Behind a small solar panel, a thin wooden cleat stands square on the panel's frame and is screwed to a servo. Two braces keep that corner from folding; please design the brace. 40 a year.

Datum: the corner where the cleat's outer face meets the back of the frame.
- The cleat runs 24 mm back from the frame.
- The frame's strip reaches 8 mm out from the cleat and is 2 mm thick. It has a through slot for each brace, 2.3 mm wide, from the corner to 4.15 mm out.
- The braces stand 4 mm either side of the servo's screw, which is 3 mm behind the frame. A 5 mm washer and a driver must pass between them.

A push on the panel bends the corner with 285 N mm, shared by the pair.

A triangular gusset on edge puts its depth where the corner bends. It runs 17 mm along the cleat and 8 mm along the frame, the full width of the strip. Both toes are 2 mm blunt, so they don't end in feather edges.

At 2 mm thick it fits the slot, and the pair leaves 6 mm between them for the washer and a slim driver.

Level with the screw, each brace is still 7.6 mm deep. Two of them have 2 x 2 x 7.6²/6 = 38.5 mm³, so with the panel facing up, 285 N mm gives 7.4 MPa even if the cleat did nothing. Facing the horizon, the push twists the corner instead, which is to be tested.

A tenon, 4 mm long and 2 mm deep, goes through the frame and locates the brace while the glue sets. Its tip has 0.4 mm chamfers. The material is maple, which glues to its wooden neighbours, laser-cut from sheet. The grain must run along the 17 mm side: across the grain, maple can split at 7.4 MPa.

The part in OpenSCAD (millimetres):

```openscad
// Brace cleat. The origin lies where the cleat meets the back of the frame; the tenon points to +y.

$fn = 96;

STICK_W = 10;
STICK_T = 2;
FRAME_Z = 3;  // the back of the frame, in front of the axis
BRACE_DEPTH = 14;
BRACE_TENON = 4;
TENON_CHAMFER = 0.4;

foot = STICK_W - STICK_T;
depth = FRAME_Z + BRACE_DEPTH;

module outline() {
    polygon([
        [0, -depth],
        [STICK_T, -depth],
        [foot, -STICK_T],
        [foot, 0],
        [BRACE_TENON, 0],
        [BRACE_TENON, STICK_T - TENON_CHAMFER],
        [BRACE_TENON - TENON_CHAMFER, STICK_T],
        [TENON_CHAMFER, STICK_T],
        [0, STICK_T - TENON_CHAMFER]
    ]);
}

module brace() {
    linear_extrude(height = STICK_T)
        outline();
}

brace();
```
